- Housing of a welding-wire feeder that hangs on a 25 mm cross rod, held by a 44 mm wide half-clamp with screws at ±12 x ±23 mm.
- Datum: the rod's axis; "ahead" is square to it.
- Wire up to 3.2 mm runs vertically 62 mm ahead, in insulating tubes of 6 mm outside diameter. It is live and bare for 15 mm above and below the roll's axis.
- Feed roll, 39.2 mm diameter x 20 mm: 42 mm ahead, 23 mm up. Its drive has a 29.9 mm pilot and M5 threads at ±14 x ±22 mm; torque peaks at 25 N m. The drive is 90 mm across and overlaps the rod's line, so the rod ends 1 mm short of the drive's face.
- Idler lever: 8 mm pivot pin 74.6 mm ahead, 7 mm down; 445 N on the pin. The lever is 14 mm thick, centred 14.5 mm from the wire on the side away from the drive, and carries a 22 mm idler 30 mm above the pivot. Its 9.5 mm spring acts 40 mm below the pivot. A release cam turns on an M5 screw 76.1 mm ahead, 46 mm up.
- The torch screws in from below: M20 x 1.5, 12 mm long.
- A 2 mm cover closes the side away from the drive, with M4 screws 12 mm ahead at 109 mm up and 60 mm down, and 83.6 mm ahead at 109 mm up.
- Spatter and dust; 100 a year.

Roll, wire, idler and torch must stay in line, so one block holds them all: 6061, 44 x 90.6 x 185 mm, milled from solid. At 100 a year a casting would still need every bore machined.

Pockets open toward one side and leave an 8 mm floor for the drive, with a 30 mm pilot hole and four clearance holes. At 25 N m each screw sees 25 / 0.026 / 4 = 240 N. The roll's pocket clears it by 1.9 mm at the rear. Inner corners have a 5.5 mm radius for a stout cutter.

A shallower recess takes the lever and leaves 29 mm of solid metal for the pressed pivot pin. The roll's pocket spans 34 mm above and below the roll's axis, so the insulating tubes reach 19 mm into it and the bare wire runs only in open space. Two M4 set screws hold the tubes.

The half bore for the rod stops 1 mm short of the axis, which lets the clamp close. The shell is anodised, with its threads and the pivot pin's reamed hole masked.

The model, in OpenSCAD:

```openscad
// Wire shell: origin on the rod's axis at mid-width, ahead along -y, up along z; the drive is on +x.

$fn = 96;
eps = 0.01;

// Turns that point a hole's +z along each way
X = [0, 90, 0];
BACK_X = [0, -90, 0];
Y = [-90, 0, 0];
BACK_Y = [90, 0, 0];
Z = [0, 0, 0];
BACK_Z = [180, 0, 0];

PITCH = [[4, 0.7], [5, 0.8], [6, 1]];
CLEAR_5 = 5.5;
FINE = 1.5;  // pitch of the torch's thread
PIN_FIT = 0.03;  // by which a pressed dowel's hole is reamed under size

SPACER_L = 4;
SHELL_W = 44;
FEED_PILOT = 30;
ADAPTER_SCREWS = [for (u = [-14, 14], v = [-22, 22]) [u, v]];
ROD_D = 25;
CLAMP_GAP = 1;
CAP_SCREWS = [for (x = [-12, 12], z = [-23, 23]) [x, z]];

ELECTRODE_AHEAD = 62;
DRIVE_AHEAD = 42;
SHELL_FLOOR = 14;
WIRE_D = 3.2;

top = 117;
bottom = -68;
drive = 23;
room = 34;

IDLER_D = 22;
IDLER_W = 7;
PIVOT_D = 8;
LEVER_T = 14;
LEVER_TAIL = 4;
LEVER_BOTTOM = -55;
LEVER_IDLER = 30;
LEVER_SPRING = -40;
LEVER_SWING = 3;
LEVER_X = -(IDLER_W + LEVER_T) / 2 - SPACER_L;
LEVER_FLOOR = LEVER_X + LEVER_T / 2 + 0.2;
LEVER_SPRING_D = 9.5;
SPRING_FOOT = -14;
SPRING_DEPTH = 20;
CAM_AT = [-1.5, 53];
CAM_D = 17;
CAM_THROW = 4.5;
CAM_AXLE_DEPTH = 9.5;
CAM_ROOM = 1.5;
GUIDE_TUBE_D = 6;
INSULATOR_THREAD = [20, 12];
GUIDE_SCREW_Z = [top - 30, bottom + 38];

w = SHELL_W / 2;
idler = -(ELECTRODE_AHEAD + (WIRE_D + IDLER_D) / 2);
front = idler - 17;
pivot = drive - LEVER_IDLER;
stop = idler - LEVER_TAIL * cos(LEVER_SWING) - LEVER_BOTTOM * sin(LEVER_SWING);
head = pivot + CAM_AT[1] + CAM_D / 2 + CAM_ROOM;
rear = idler + CAM_AT[0] + CAM_THROW + CAM_D / 2 + 0.5;
shell_screws = [[-12, top - 8], [-12, bottom + 8], [front + 8, top - 8]];

// A hole that starts at a face and runs the given way
module hole(at, way, d, depth) {
    translate(at) rotate(way) translate([0, 0, -eps])
        cylinder(d = d, h = depth + eps);
}

// Blind tapped hole, drilled three pitches deeper.
module tapped(at, way, d, depth, pitch) {
    hole(at, way, d, depth);
    hole(at, way, d - pitch, depth + 3 * pitch);
}

// Extrudes a (y, z) profile from x = span[0] to span[1]
module prism(span) {
    translate([span[0], 0, 0]) rotate([90, 0, 90])
        linear_extrude(height = span[1] - span[0]) children();
}

module rounded(radius) {
    offset(r = radius) offset(delta = -radius) children();
}

module oblong(us, vs, radius) {
    rounded(radius)
        translate([us[0], vs[0]]) square([us[1] - us[0], vs[1] - vs[0]]);
}

// Room for the lever and its cam, open ahead and below
module lever_room() {
    past = 10;
    prism([-w - eps, LEVER_FLOOR])
        rounded(5.5)
            polygon([
                [front - past, head],
                [rear, head],
                [rear, pivot - 14],
                [stop, pivot - 14],
                [stop, bottom - past],
                [front - past, bottom - past]
            ]);
}

// Pilot and bolt holes through the shell's floor
module drive_seats() {
    depth = w - SHELL_FLOOR + eps;
    hole([SHELL_FLOOR, -DRIVE_AHEAD, drive], X, FEED_PILOT, depth);
    for (p = ADAPTER_SCREWS)
        hole([SHELL_FLOOR, p[0] - DRIVE_AHEAD, drive - p[1]], X, CLEAR_5, depth);
}

module feeder_shell() {
    difference() {
        prism([-w, w]) oblong([front, -CLAMP_GAP], [bottom, top], 3);

        // Rod clamp
        hole([-w, 0, 0], X, ROD_D, SHELL_W + eps);
        for (p = CAP_SCREWS)
            tapped([p[0], -CLAMP_GAP, p[1]], BACK_Y, 6, 14, lookup(6, PITCH));

        // Rooms for the rolls
        prism([-w - eps, SHELL_FLOOR])
            oblong([idler + 9, -20.5], [drive - room, drive + room], 5.5);
        prism([-w - eps, SHELL_FLOOR])
            oblong([idler - 13, -DRIVE_AHEAD], [drive - 14, drive + 14], 5.5);

        // Lever, cam and spring
        lever_room();
        tapped([LEVER_FLOOR, idler + CAM_AT[0], pivot + CAM_AT[1]], X,
               5, CAM_AXLE_DEPTH + 1.5, lookup(5, PITCH));
        drive_seats();
        hole([w, idler, pivot], BACK_X, PIVOT_D - PIN_FIT, SHELL_W + eps);
        hole([LEVER_X, idler - SPRING_FOOT - SPRING_DEPTH, pivot + LEVER_SPRING], Y,
             LEVER_SPRING_D + 0.5, SPRING_DEPTH);

        for (p = shell_screws)
            tapped([-w, p[0], p[1]], X, 4, 8, lookup(4, PITCH));

        // Guide tube, insulator and guide screws
        hole([0, -ELECTRODE_AHEAD, top], BACK_Z, GUIDE_TUBE_D + 0.05, top - bottom + eps);
        tapped([0, -ELECTRODE_AHEAD, bottom], Z,
               INSULATOR_THREAD[0], INSULATOR_THREAD[1] + 1, FINE);
        for (z = GUIDE_SCREW_Z)
            hole([w, -ELECTRODE_AHEAD, z], BACK_X, 4, w);
    }
}

feeder_shell();
```
